A trial prosthetic leg is worn by kneeling into a rigid holder, and this part lies between the wearer's bent knee and the holder's floor. The floor is a hollow cylinder surface of 109 mm radius, 40 mm wide along the cylinder's axis, with room for about 70° of arc; a 16 mm wide metal bar lies flush in its middle along 69° of that arc, with a 0.2 mm gap on each side. The wearer puts up to 800 N on it at each step, through clothing and in dry dust, and ten are needed a year.

The part has to spread 800 N and keep the knee off the metal bar and its gaps. A strip of foam that covers the whole bar does both. It is cut flat and formed warm to the floor's 109 mm radius, so it lies in the hollow without springing up at its ends.

It is as wide as the floor, 40 mm, so no hard edge of the floor is left bare beside it. It covers 70° of arc, 35° to each side of its middle or 133 mm along the floor, which takes up the room given. Seen along the load that is about 125 × 40 mm, and 800 N on it comes to 0.16 MPa.

The metal bar sets this length. A strip of 64° would be 5° shorter than the bar: about 10 mm of bar, shared between its two ends, would lie bare where the knee can touch it. At 70° the strip has only 1° to spare, so it is laid with its middle on the bar's middle and reaches just under 1 mm past each end.

The thickness is 5 mm throughout, which leaves an inner radius of 104 mm. A plain strip of one thickness needs no mould, only a form to bend it over, which suits ten a year.

The model, in FreeCAD:

```python
"""Knee pad."""

import FreeCAD as App
import Part
from FreeCAD import Vector

PAD_T = 5
KNEE_PAD_ANGLE = 35  # to each side of its middle, to cover the metal bar's 69 degrees
KNEE_FLOOR_R = 109
KNEE_FLOOR_W = 40

r = KNEE_FLOOR_R - PAD_T
t = PAD_T
start = -KNEE_PAD_ANGLE
end = KNEE_PAD_ANGLE
z0 = -KNEE_FLOOR_W / 2
z1 = KNEE_FLOOR_W / 2

base = Vector(0, 0, z0)
axis = Vector(0, 0, 1)
sheet = Part.makeCylinder(r + t, z1 - z0, base, axis, end - start)
sheet = sheet.cut(Part.makeCylinder(r, z1 - z0, base, axis))

result = sheet.rotated(Vector(0, 0, 0), axis, 180 - end)
Part.show(result)
```
